Please design the hub that carries the robot's drive tyre and takes its torque from the axle. There are two per robot, 600,000 a year.

Datum: the flat side of the gear arm beside the wheel; distances run from it toward the wheel. Round most of the wheel this side reaches only 21 mm from the axle. A bearing boss, 19.6 mm across, stands out 6.4 mm round the axle. Its open mouth is 14 mm wide and 1.4 mm deep, with the bearing's face at 5 mm. The axle is 8 mm round up to 5.1 mm, then 5.5 mm square up to 16.5 mm, with a 2.4 mm pilot hole in its end. The square tapers by 0.5 degrees a side, to 5.3 mm at its end. The tyre lies between 1 and 21 mm. It is a soft ring, 20 mm wide, with a bore of about 58.5 mm that may be stretched, and has five grooves inside, 2 mm wide and about 1.7 mm deep, evenly spaced.

The wheel bears up to 44 N and 0.6 N m. Hair tends to wind round the axle and must be kept from the bearing.

The hub is an ABS moulding shaped like a cup that opens toward the arm. Its rim, 20 mm wide and 60 mm across, less 0.35 mm of draft at the open side, stretches the tyre by about 1.3 mm. Five keys of 2 x 1 mm fit the tyre's grooves, so that torque does not rely on friction alone.

The open side ends 1 mm from the arm, and the bearing's boss stands inside it. But the cup's mouth is 27 mm in radius and the arm reaches only 21 mm round most of the wheel, so hair can enter through an opening 6 mm wide. With the rim alone, it would wind round the post and work into the boss's mouth. A ring round the boss therefore stands on the web and ends 1 mm from the arm. With its draft, its bore opens from 20.3 mm at the web to 20.6 mm at its end, which leaves 0.5 mm round the boss, and its wall thins from 1.55 to 1.25 mm. Hair has to pass the 1 mm gap, follow the 0.5 mm one for 5.4 mm and turn round the boss's end before it reaches the axle.

Rim and end web are 3 mm thick. Five ribs of 1.4 mm stiffen the web, and stop 2.6 mm short of the boss. A central post holds a square socket, 0.06 mm larger than the axle and 11.4 mm deep. At 0.6 N m its flats see about 3 x 600 / (5.5^2 x 11.4) = 5 MPa. A screw from the closed side holds the hub on, and its head sits in a recess 2.5 mm deep, off the floor's dirt.

The model, in CadQuery:

```python
"""Wheel hub. z = 0 is the flat side of the arm, and the wheel lies below it: a distance of 5 mm in the brief is z = -5."""

import cadquery as cq

DRAFT = 0.5
SKIN = 3
CLEAR = 3.2
TRACK = 235
WHEEL_W = 20
RIM_R = 30
ARM_X = 128.5

HUB_SQUARE, HUB_FACE = 5.5, TRACK / 2 - WHEEL_W / 2 - ARM_X


def level(z):
    return cq.Workplane("XY", origin=(0, 0, z))


def make_wheel_hub():
    top, web = HUB_FACE + WHEEL_W, HUB_FACE + SKIN

    hub = level(HUB_FACE).circle(RIM_R).extrude(WHEEL_W, taper=DRAFT)
    hub = hub.cut(level(top).circle(RIM_R - SKIN).extrude(web - top, taper=1))

    # keys for the tyre
    keys = level(HUB_FACE).polarArray(RIM_R, 0, 360, 5).rect(2, 2).extrude(WHEEL_W, taper=DRAFT)
    spokes = (
        level(web)
        .polarArray((4 + RIM_R - 1) / 2, 0, 360, 5)
        .rect(RIM_R - 1 - 4, 1.4)
        .extrude(-9 - web, taper=DRAFT)
    )
    boss = level(web).circle(10.4 / 2).extrude(-5.1 - web, taper=DRAFT)

    # a ring round the bearing's boss keeps hair out
    ring = (
        level(web).circle(23.4 / 2).extrude(top - web, taper=DRAFT)
        .cut(level(web).circle(20.3 / 2).extrude(top - web, taper=-DRAFT))
    )
    hub = hub.union(keys).union(spokes).union(boss).union(ring)

    square = HUB_SQUARE + 0.06
    hub = hub.cut(level(-5.1).rect(square, square).extrude(HUB_FACE + 4.5 + 5.1, taper=DRAFT))
    hub = hub.cut(level(HUB_FACE).circle(6.4 / 2).extrude(2.5, taper=DRAFT))
    return hub.cut(level(HUB_FACE).circle(CLEAR / 2).extrude(5))


result = make_wheel_hub()
```
